Fifteen cables and hoses leave a robot's connector box through one window in its cast wall. The window has to be closed against dust and spray, and the leads held still.

Sideways positions (y) are from the robot's middle plane, heights (z) from its feet, in mm.
- Window: 252 wide, z 26 to 122, corner radius 14, at least 25 deep. A 5 mm lip narrows its outer end.
- Leads of 13: y −93, at z 51, 68 and 85.
- Leads of 11: y −77, same heights.
- Leads of 8: y 85 and 97, each at z 56, 68 and 80.
- Leads of 10: (72, 68), (112, 48) and (−112, 48).
- Leads arrive with their ends fitted and cannot be threaded through.
- Water spray, and pulling during assembly.
- 150 needed each year.

One soft block with a hole for each lead seals and grips at once. It is EPDM, cut from 20 mm sheet with a plain water jet, so 150 a year need no mould. A laser would char rubber this thick and burn the slits too wide.

The outline is 256 × 100 mm, 2 mm larger all round than the window, and the lip stops it at the outer end. Each hole is 0.6 mm smaller than its lead. The thinnest rubber between two holes is 4.6 mm.

Since the leads cannot be threaded, each is laid in from the side through a slit that runs straight down to the lower edge. Leads above one another share a slit, so seven slits serve fifteen holes, and the upper leads go in first. The slits are only 0.2 mm wide. Pressing the block into its window shortens it by 4 mm each way, and that squeeze shuts them.

CAD program (build123d, mm):

```python
"""Harness grommet. Each lead is laid through a slit into a tight hole of its own; the base's window squeezes the slits shut."""

import math
from build123d import *

BASE_WINDOW = (-126, 126, 26, 122, 14)
GROMMET_T = 20
GROMMET_Z = 68
CABLE_GRIP = 0.6
LEAD_ROW = {1: 1, 2: -1, 3: 0, 4: 1, 5: 0, 6: -1}  # where each axis has its leads in the harness
POWER_LEADS = {axis: (*((13, -93) if axis <= 3 else (11, -77)), GROMMET_Z + 17 * row) for axis, row in LEAD_ROW.items()}
ENCODER_LEADS = {axis: (8, 97 if axis <= 3 else 85, GROMMET_Z + 12 * row) for axis, row in LEAD_ROW.items()}
TOOL_LEAD, AIR_LEADS = (10, 72, GROMMET_Z), [(10, 112, 48), (10, -112, 48)]
CUT = Mode.SUBTRACT


def along_z(x=0.0, y=0.0):
    return Plane((x, y, 0), (1, 0, 0), (0, 0, 1))


def on(frame, plane):
    """A plane that is given in a frame, as it lies in the product."""
    return Plane(frame.location * plane.location)


def outline(points):
    """A face in XY through corners (x, y) or (x, y, corner radius)."""
    spots, edges, ends = [Vector(*p[:2]) for p in points], [], []
    for k, p in enumerate(points):
        here = spots[k]
        back, ahead = (spots[k - 1] - here).normalized(), (spots[(k + 1) % len(spots)] - here).normalized()
        if len(p) < 3 or not p[2]:
            ends.append((here, None, here))
            continue
        half = math.acos(back.dot(ahead)) / 2
        leg = p[2] / math.tan(half)
        ends.append((here + back * leg, here + (back + ahead).normalized() * (p[2] / math.sin(half) - p[2]), here + ahead * leg))
    for (start, middle, end), following in zip(ends, ends[1:] + ends[:1]):
        if middle is not None:
            edges.append(Edge.make_three_point_arc(start, middle, end))
        if (following[0] - end).length > 1e-6:
            edges.append(Edge.make_line(end, following[0]))
    return Face(Wire(edges))


def inset(points, wall):
    """The corners of a counter-clockwise outline, moved in by a wall."""
    out = []
    for before, p, after in zip(points[-1:] + points[:-1], points, points[1:] + points[:1]):
        a, b = (Vector(*p[:2]) - Vector(*before[:2])).normalized(), (Vector(*after[:2]) - Vector(*p[:2])).normalized()
        shift = Vector(-a.Y - b.Y, a.X + b.X) * (wall / (1 + a.dot(b)))
        out.append((p[0] + shift.X, p[1] + shift.Y, max(p[2] - math.copysign(1, a.cross(b).Z) * wall, 2) if len(p) > 2 and p[2] else 0))
    return out


def box(x0, x1, y0, y1, r=0.0):
    return [(x0, y0, r), (x1, y0, r), (x1, y1, r), (x0, y1, r)]


def pad(plane, sketch, start, end, edge=0.0, mode=Mode.ADD):
    """Extrudes a sketch between two heights over a plane, with both rims rounded."""
    face = plane.offset(start) * (sketch if isinstance(sketch, Face) else outline(sketch))
    with BuildPart(mode=Mode.PRIVATE) as feature:
        extrude(face, end - start, dir=plane.z_dir)
        if edge:
            fillet([e for f in feature.faces().filter_by(plane) for e in f.edges()], edge)
    add(feature.part, mode=mode)


def turned(profile, plane=Plane.XY, mode=Mode.ADD):
    """Revolves a profile of (radius, height) about a plane's z."""
    revolve(on(plane, Plane.XZ) * outline(profile), Axis(plane.origin, plane.z_dir), mode=mode)


def barrel(plane, d, start, end, edge=0.0, mode=Mode.ADD):
    turned([(0, start), (d / 2, start, edge), (d / 2, end, edge), (0, end)], plane, mode)


with BuildPart() as grommet:
    pad(Plane.XY, inset(box(*BASE_WINDOW), -2), 0, GROMMET_T)
    for d, y, z in (*POWER_LEADS.values(), *ENCODER_LEADS.values(), TOOL_LEAD, *AIR_LEADS):
        barrel(along_z(y, z), d - CABLE_GRIP, 0, GROMMET_T, mode=CUT)
        pad(Plane.XY, box(y - 0.1, y + 0.1, 0, z), 0, GROMMET_T, mode=CUT)

result = grommet.part
```
